Culture flasks, dishes and plates stand on three sliding shelves in a heated, humid incubator chamber. Air enters through the side walls, so a shelf need not let it through.

- Together the three shelves offer at least 1.3 m².
- Each carries 16 kg (160 N), spread out, in place.
- It slides on two rails. Their lower lips reach to 373.5 mm from the chamber's centre line, the gap between lower and upper lip is 16.6 mm high, and rivet heads leave 782.6 mm clear between the rails.
- The chamber is 666 mm deep, and the door opening 790 mm wide.
- The user draws it forward by hand, without tools.
- Plates must stand flat, and drips must not fall on the vessels below.
- Condensation, temperatures up to 60 °C, wiping with 70% ethanol.
- 1,200 a year.

Three shelves of 778 × 656 mm give 1.53 m², against the 1.3 m² asked. The top is solid and flat, so plates stand level and drips land on it; a larger spill would run over the edges. Stainless 304 withstands condensate and ethanol; the sheet is laser-cut, folded and passivated.

All four edges turn down 14 mm and then 7 mm inward. Front and back edges work as beams across the chamber: 160 N × 778 mm / 8 = 15.6 N m, on a section modulus of about 295 mm³, gives 53 MPa in 1.2 mm sheet. The side returns give a flat 7 mm runner on the rails, where a plain flange would scrape on its cut edge.

The width leaves 2.3 mm to the rivet heads on each side, and the height 2.6 mm in the rail, so the shelf slides without binding. The side returns stop 1.2 mm short of the front and back ones, so that all four can be folded from one blank.

The model, in OpenSCAD:

```openscad
// Shelf.

$fn = 96;

SKIN = 1.2;
SHELF_W = 778;
SHELF_D = 656;
SHELF_H = 14;
SHELF_LIP = 7;

eps = 0.01;

x = SHELF_W / 2;
y = SHELF_D / 2;
t = SKIN;
lip = SHELF_LIP;

module rounded(size, r) {
    offset(r = r) offset(delta = -r) square(size, center = true);
}

// Bent sheet, open between its lips; the inner radius is one thickness.
module fold(length, half) {
    linear_extrude(height = length, center = true)
        difference() {
            translate([0, SHELF_H / 2]) difference() {
                rounded([2 * half, SHELF_H], 2 * t);
                rounded([2 * (half - t), SHELF_H - 2 * t], t);
            }
            translate([lip - half, -eps])
                square([2 * (half - lip), t + 2 * eps]);
        }
}

union() {
    // along X, with the front and back walls
    rotate([90, 0, 90]) fold(SHELF_W - 4 * t, y);
    // along Y, with the side walls
    rotate([90, 0, 0]) fold(SHELF_D - 2 * (lip + t), x);
}
```
